- The lever by which a pushrod moves a foam control surface on a model aircraft.
- Datum: v aft of the hinge line, z up from the wing's chord plane; the hinge lies at z 4.7 mm.
- At v 15 the foam reaches from z -2.3 to 3.4 mm. It has a recess of 12.2 x 9.2 mm in its top, with the floor at z 2.6 mm, and a slot of 5.2 x 4 mm from there right through, both with their middle at v 15.
- A backing plate, 12 x 8 x 1.2 mm, is let into the underside of the foam with its top at z -1.9 and its middle at v 14. It has a hole of 5.3 x 4.1 mm with its middle at v 15. The horn is to be tied to it.
- The rod's swivel has a 3 mm journal, 2.3 mm long, with its axis at v 6.5, z 19 mm.
- The rod runs 4.2 mm to one side of the journal's middle and pushes or pulls with up to 19 N.
- Two per aircraft, left and right alike: 10,000 a year.

The pivot's place gives a lever of 14.3 mm above the hinge, so the horn leans forward from its foot to reach it. It is moulded in nylon, which runs well against a metal journal and bends before it breaks.

The blade is 2 mm thick, leaving the 2.3 mm journal free to turn, and its eye is 3.2 mm. At the foot it is nearly 11 mm long. There 19 N x 15 mm = 285 N mm gives about 7 MPa. The rod pulls to one side, so a rib 1.6 mm thick stands on each face of the blade.

A base of 12 x 9 mm spreads the load on the foam. A tongue 5 x 3.8 mm goes through into the backing plate and is glued there, so the foam is held between the two. The shape is symmetrical about the blade, so one mould serves both sides.

CAD program (CadQuery, mm):

```python
"""Horn. x is v, aft of the hinge line, y runs along the hinge and z is up from the wing's chord plane; the tongue goes through the foam into the backing plate."""

import math

import cadquery as cq

HORN_V, HORN_BASE, HORN_Z, HORN_T = 15, (12, 9, 1.5), 2.6, 2
HORN_EYE, HORN_EYE_R = (6.5, 19), 3.2  # v, z
TONGUE_V, TONGUE_L, TONGUE_T = 15, 5, 3.8
PLATE_SIZE, PLATE_Z = (12, 8, 1.2), -1.9
HORN_DRAFT = 1
HORN_RIB_T = 1.6
HORN_RIB_ANGLE = 76
JOURNAL_D = 3
PIVOT_PLAY = 0.2

(eye_v, eye_z), (length, width, height) = HORN_EYE, HORN_BASE
base = (
    cq.Workplane("XZ")
    .moveTo(HORN_V, HORN_Z + height / 2)
    .rect(length, height)
    .extrude(width / 2, both=True, taper=HORN_DRAFT)
)

blade = (
    cq.Workplane("XZ")
    .polyline([
        (HORN_V - length / 2 + 0.5, HORN_Z + 1),
        (HORN_V + length / 2 - 0.5, HORN_Z + 1),
        (eye_v + HORN_EYE_R - 0.6, eye_z + 1.5),
        (eye_v - HORN_EYE_R + 0.3, eye_z - 1),
    ])
    .close()
    .extrude(HORN_T / 2, both=True)
)
eye = cq.Workplane("XZ").moveTo(eye_v, eye_z).circle(HORN_EYE_R).extrude(HORN_T / 2, both=True)
bore = cq.Workplane("XZ").moveTo(eye_v, eye_z).circle((JOURNAL_D + PIVOT_PLAY) / 2).extrude(HORN_T, both=True)

tongue_h = HORN_Z + 1 - PLATE_Z + PLATE_SIZE[2] + 0.5
tongue = (
    cq.Workplane("XY")
    .box(TONGUE_L, TONGUE_T, tongue_h)
    .faces("<Z")
    .edges("|Y")
    .chamfer(0.5)
    .translate((TONGUE_V, 0, HORN_Z + 1 - tongue_h / 2))
)

foot = cq.Vector(HORN_V, 0, HORN_Z + height / 2)
lean = cq.Vector(eye_v, 0, eye_z) - foot
rib_h = lean.Length - HORN_EYE_R
rib_bottom = (width - 0.4) / 2
rib_top = rib_bottom - rib_h / math.tan(math.radians(HORN_RIB_ANGLE))
ribs = (  # a rib on each side
    cq.Workplane(cq.Plane(foot, cq.Vector(0, 1, 0), cq.Vector(0, 1, 0).cross(lean)))
    .polyline([(-rib_bottom, 0), (rib_bottom, 0), (rib_top, rib_h), (-rib_top, rib_h)])
    .close()
    .extrude(HORN_RIB_T / 2, both=True)
)

result = base.union(blade.union(eye).cut(bore)).union(tongue).union(ribs)
```
